- The stiff heart of a 315 mm suction cup for glass; rubber is moulded round it afterwards and must not peel off.
- Datum: the lip's plane and the cup's axis. The rubber body is 230 mm across, from 3 to 22 mm up; the core must lie inside it, its top bare at 22 mm.
- Four M8 screws carry the cup from above, on a 112 mm square, each 12 mm deep and locked by a thin nut on the top, 13 mm across flats.
- A valve with an R1/4 thread, 8 mm long, enters from above, 76 mm off the axis. Below it sits a strainer, 16 x 2 mm.
- Two bolt heads land on the top, 31 mm to either side of the axis, when the cup is pressed up.
- Pull 1.2 kN; with the pane upright, 1.0 kN sideways, which the four screws take up to 32 mm above the top; vacuum -80 kPa underneath, with no leaks.
- Under 2 kg. Wet glass.
- 240 a year.

Weight and wet glass point to aluminium: in 6061-T6 the disc weighs about 1.5 kg, where steel would be 4.3 kg. It is round, so it is turned, then drilled and tapped.

The disc is 210 mm across and 17 mm thick in the middle. Its rim is stepped down by 3 mm outside 174 mm, so the rubber wraps over the edge and ends flush with the top. That holds it by shape as well as by bond. The bare middle takes the screws, the bolt heads and the nuts, whose corners reach 86.7 mm from the axis, just inside its 87 mm.

A screw hole right through would be a leak path. The M8 holes are therefore blind: 13.9 mm of thread, drilled 15.8 mm deep with a flat floor, which leaves 1.2 mm of metal. The 12 mm of screw is 1.5 diameters, enough in aluminium. The upright pane tries it hardest: 250 N on each screw, 32 mm up, is 8 N m and presses the thread's wall with about 50 MPa, where 6061-T6 yields at 276.

Only the port goes through, with 10 mm of G1/4 thread above and a seat of 16.2 x 2 mm for the strainer below.

The part in build123d (millimetres):

```python
"""Cup core."""

from build123d import *

G14 = (13.16, 1.337, 11.8)  # ISO 228 G1/4
CUP_DISC = 174
CUP_H = 22
CORE_D, CORE_Z, CORE_STEP = 210, 5, 3
PORT_R = 76
SCREEN_T = 2
SCREEN_SEAT = 16.2
GUIDE_PITCH = 112
GUIDE_D = 8
DOWN = (Align.CENTER, Align.CENTER, Align.MAX)


def section(*corners):
    """Half a round piece, as (radius, z), to revolve about z."""
    with BuildSketch(Plane.XZ) as half:
        Polygon(*corners, align=None)
    return half.sketch


def drilled(d, depth):
    Cylinder(d / 2, depth, align=DOWN, mode=Mode.SUBTRACT)


def core_blank():
    """The core's outside, z = 0 being the cup's lip."""
    return section((0, CORE_Z), (CORE_D / 2 - 1, CORE_Z), (CORE_D / 2, CORE_Z + 1), (CORE_D / 2, CUP_H - CORE_STEP - 1), (CORE_D / 2 - 1, CUP_H - CORE_STEP),
                   (CUP_DISC / 2, CUP_H - CORE_STEP), (CUP_DISC / 2, CUP_H), (0, CUP_H))


GUIDE_THREAD, GUIDE_DRILL, PORT_THREAD = 13.9, (6.8, 15.8), 10  # the screws' holes are blind, with flat floors

with BuildPart() as part:
    revolve(core_blank(), Axis.Z)
    with Locations((0, 0, CUP_H)), GridLocations(GUIDE_PITCH, GUIDE_PITCH, 2, 2):
        drilled(GUIDE_D, GUIDE_THREAD)
        drilled(*GUIDE_DRILL)
    with Locations((PORT_R, 0, CUP_H)):
        drilled(G14[0], PORT_THREAD)
        Hole(G14[2] / 2)
    with Locations((PORT_R, 0, CORE_Z + SCREEN_T)):
        drilled(SCREEN_SEAT, SCREEN_T)

result = part.part
```
